When a robot's turntable overruns, a slider 23.9 wide is driven round a curve of radius 138 into one of two steel tubes, and this part guides the slider and holds the tubes. It stands on a milled seat on the iron base, which lies outside radius 129 and reaches 180 behind the turning axis; the middle of the curve lies 17° off straight back, toward the robot's left, where the seat reaches only 82 to the side. The tubes, 16 across and 40 long, lie along the curve's tangent at 24° to either side of that middle, with their axes 12 above the seat, and push endwise with about 30 kN as they fold. A pin under the turntable sweeps past 22 above the seat, the place is dusty, and 300 are needed a year.

Thirty kilonewtons must go from a tube's end into the base within 22 mm of height. I cut the outline by laser from 20 mm C45 plate and mill a curved slot into it, 24 wide and 16 deep, so the tubes lie flush and 4 mm of floor remains.

The slot's ends run out straight and square to the tubes, which then fold along their axis. Each end wall is 5 to 9.5 mm thick. Sheared along its foot and both sides, about 410 mm², it sees 73 MPa. The side walls are 5. The left end hangs 39 beyond the seat; there the floor and both side walls, about 325 mm², take the tube's pull at 92 MPa, or some 230 with its bending, and C45 yields above 300.

Behind the slot the plate widens for three M10 screws with sunk heads. Their friction holds 3 x 53 x 0.12 = 19 kN. One dowel takes the rest; a second, 40 away, stands in a slot, so that both go in, and keeps the trough from turning. A tube's push passes up to 28 mm beside them, which puts about 30 x 28 / 40 = 21 kN on each. The first also bears that rest, 30 - 19 = 11 kN, square to it: √(21² + 11²) = 24 kN, or 300 MPa in a 10 mm pin. A soft pin could shear at that, so both must be hardened ones, ISO 8734.

The part in CadQuery (millimetres):

```python
"""J1 stop trough. The turntable turns about z, -x points straight back and +y to the robot's left; the seat lies at z = 192."""

import math
import cadquery as cq

CLEAR = 11  # clearance holes
SINK = 17.5  # counterbores
DOWEL_SLOT = 1


def polar(radius, angle, about=(0, 0)):
    return about[0] + radius * math.cos(math.radians(angle)), about[1] + radius * math.sin(math.radians(angle))


def band(circles):
    """A band drawn anticlockwise round circles (u, v, radius; negative in a hollow): for each, (start, middle, end) of its arc."""
    normals = [math.degrees(math.atan2(b[1] - a[1], b[0] - a[0]) - math.acos(round((a[2] - b[2]) / math.dist(a[:2], b[:2]), 13))) for a, b in zip(circles, circles[1:] + circles[:1])]
    arcs = []
    for (u, v, r), first, last in zip(circles, normals[-1:] + normals, normals):
        turn = (last - first) % 360 - 360 * (r < 0)
        arcs.append([polar(r, first + turn * share, (u, v)) for share in (0, 0.5, 1)])
    return arcs


def slab(circles, start, end):
    """Extrudes the outline of such a band from level start up to level end."""
    arcs = band(circles)
    outline = cq.Workplane("XY", origin=(0, 0, start)).moveTo(*arcs[0][0]).threePointArc(*arcs[0][1:])
    for before, (first, middle, last) in zip(arcs, arcs[1:]):
        if math.dist(before[2], first) > 1e-6:
            outline = outline.lineTo(*first)
        outline = outline.threePointArc(middle, last)
    return outline.close().extrude(end - start)


BASE_ROOF = 200
PAD_TOP = BASE_ROOF + 12
TROUGH_ANGLE, TROUGH_R, TROUGH_HALF, TROUGH_WALL, TROUGH_END = 163, 138, 12, 5, 35  # its middle, its slot's radius and half width, its walls, and its ends from the middle in degrees
TROUGH_SEAT = PAD_TOP - 20
TROUGH_FLOOR = PAD_TOP - 16
TROUGH_REAR = -179
CRUSH_LONG = 40
CRUSH_ANGLE = 24
TROUGH_SCREWS = [(TROUGH_REAR + 13, y) for y in (-30, 10, 50)]
SINK_DEPTH = 11
TROUGH_DOWELS = [(TROUGH_REAR + 13, y) for y in (-10, 30)]
DOWEL_D = 10


def trough_slot(r):
    """Circles for the slot with corners of radius r; it runs out straight, and ends square to each tube."""
    ends = [(*polar(CRUSH_LONG / 2 - r, TROUGH_ANGLE + side * (CRUSH_ANGLE + 90), polar(TROUGH_R + out * (TROUGH_HALF - r), TROUGH_ANGLE + side * CRUSH_ANGLE)), r) for side, out in ((-1, -1), (-1, 1), (1, 1), (1, -1))]
    return [*ends[:2], (0, 0, TROUGH_R + TROUGH_HALF), *ends[2:], (0, 0, TROUGH_HALF - TROUGH_R)]


def trough_corner(side, out, r=3):
    return *polar(TROUGH_R + out * (TROUGH_HALF + TROUGH_WALL - r), TROUGH_ANGLE + side * (TROUGH_END - 1)), r


TROUGH = [trough_corner(-1, -1), trough_corner(-1, 1), (TROUGH_REAR + 10, 58, 10), (TROUGH_REAR + 10, -35, 10), trough_corner(1, 1), trough_corner(1, -1), (0, 0, TROUGH_HALF + TROUGH_WALL - TROUGH_R)]

piece = slab(TROUGH, TROUGH_SEAT, PAD_TOP).cut(slab(trough_slot(4), TROUGH_FLOOR, PAD_TOP))

# the first pin's hole locates the trough; the last pin only clocks it, in a slot that points there
result = (
    piece.faces(">Z").workplane(origin=(0, 0, PAD_TOP))
    .pushPoints(TROUGH_SCREWS).cboreHole(CLEAR, SINK, SINK_DEPTH)
    .pushPoints(TROUGH_DOWELS[:1]).hole(DOWEL_D)
    .pushPoints(TROUGH_DOWELS[1:]).slot2D(DOWEL_D + DOWEL_SLOT, DOWEL_D, 90).cutBlind(TROUGH_SEAT - PAD_TOP)
)
```
